A light bar of 1.1 kg lies across the front of a patrol robot's deck, held at both ends. Design the bracket for one end; the same piece must fit the other. Heights are from the deck, widths from the robot's centre line.
- The bar's end face is 269 mm out, with an M6 thread 36.5 mm up. The bar is tilted about this screw to aim it. Its underside, when level, is 19 mm up.
- The deck offers one M6 thread, 256 mm out, directly inboard of the end face.
- The deck's side edge is at 275 mm; nothing may stand beyond it.
- The bar's length varies by up to 1 mm at each end.
- Somebody may push the bar with 100 N per bracket, forward or back.
- Rain, hosing and scratches. Black. 200 a year.

An angle with one fold joins the two threads: an upright against the bar's end and a foot turned inward under it. In 2 mm sheet the upright's outer face comes to 271 mm, 4 inside the deck's edge. With the longest bar it comes to 272, and the 3.3 mm head of a usual M6 button screw then ends at 275.3, which is 0.3 beyond the edge. So the pivot gets a stainless M6 screw with a thin head, 2.5 mm high at most, which ends at 274.5. Its shallow socket takes less torque than a usual one, so it is tightened to its maker's figure. The piece is symmetrical front to back, so turned round it fits the other end.

The upright is 32 mm wide at the foot and narrows to a 10 mm radius round the 6.6 mm pivot hole. A 100 N push bends it in its own plane: 100 × 36.5 / 341 gives 11 MPa. The foot is the weaker place, since it carries the same 3650 N mm to its one screw as twist: 3 × 3650 / (32 × 2²) gives 86 MPa in shear, and 304 yields at about 120.

The foot's hole is a slot, 2 mm longer than it is wide, which takes up 1 mm either way in the bar's length. The bar leaves no room for a usual key above this screw, so the brackets are set to the bar's measured length and tightened before it goes in. Stainless 304 does not rust where the black powder coat gets scratched. Laser cutting and one fold need no special tool. The foot's free corners are rounded to 4 mm.

CAD program (CadQuery, mm):

```python
"""Lamp bracket. The origin is on the deck, below the pivot, in the upright's outer face, 271 from the robot's centre line; x runs outboard and z up.
DECK_Z and LAMP_Z are heights above the ground."""

import cadquery as cq

DECK_Z = 421
SHEET = 2
BEND = 2
CLEAR = {3: 3.4, 4: 4.5, 5: 5.5, 6: 6.6, 8: 9}  # ISO 273 medium
LAMP_Z = 457.5
BRACKET_W, BRACKET_FOOT, BRACKET_EYE, BRACKET_BOLT, BRACKET_R = 32, 26, 10, 15, 4
BRACKET_SLOT = 2  # takes up the light bar's length

BRACKET_H = LAMP_Z - DECK_Z
BLANK_H = BRACKET_H + 2 * BRACKET_EYE  # the cheek's outline trims the top


def bracket_cheek():
    """The upright's outline: across, and up from the deck."""
    return (
        cq.Workplane("YZ")
        .moveTo(-BRACKET_W / 2, 0)
        .lineTo(BRACKET_W / 2, 0)
        .lineTo(BRACKET_W / 2, BRACKET_H / 3)
        .lineTo(BRACKET_EYE, BRACKET_H)
        .threePointArc((0, BRACKET_H + BRACKET_EYE), (-BRACKET_EYE, BRACKET_H))
        .lineTo(-BRACKET_W / 2, BRACKET_H / 3)
        .close()
        .moveTo(0, BRACKET_H)
        .circle(CLEAR[6] / 2)  # for a screw with a head 2.5 high at most, which stays inside the deck's edge
        .extrude(BRACKET_FOOT, both=True)
    )


bracket = (
    cq.Workplane("XZ")
    .polyline([
        (0, BLANK_H), (0, 0), (-BRACKET_FOOT, 0),
        (-BRACKET_FOOT, SHEET), (-SHEET, SHEET), (-SHEET, BLANK_H),
    ])
    .close()
    .extrude(BRACKET_W / 2, both=True)
)
bracket = bracket.edges("|Y and >X and <Z").fillet(BEND + SHEET)
bracket = bracket.edges(cq.selectors.NearestToPointSelector((-SHEET, 0, SHEET))).fillet(BEND)
bracket = bracket.intersect(bracket_cheek())
bracket = bracket.edges("|Z and <X").fillet(BRACKET_R)

slot = (
    cq.Workplane("XY")
    .center(-BRACKET_BOLT, 0)
    .slot2D(BRACKET_SLOT + CLEAR[6], CLEAR[6])
    .extrude(SHEET)
)

result = bracket.cut(slot)
```
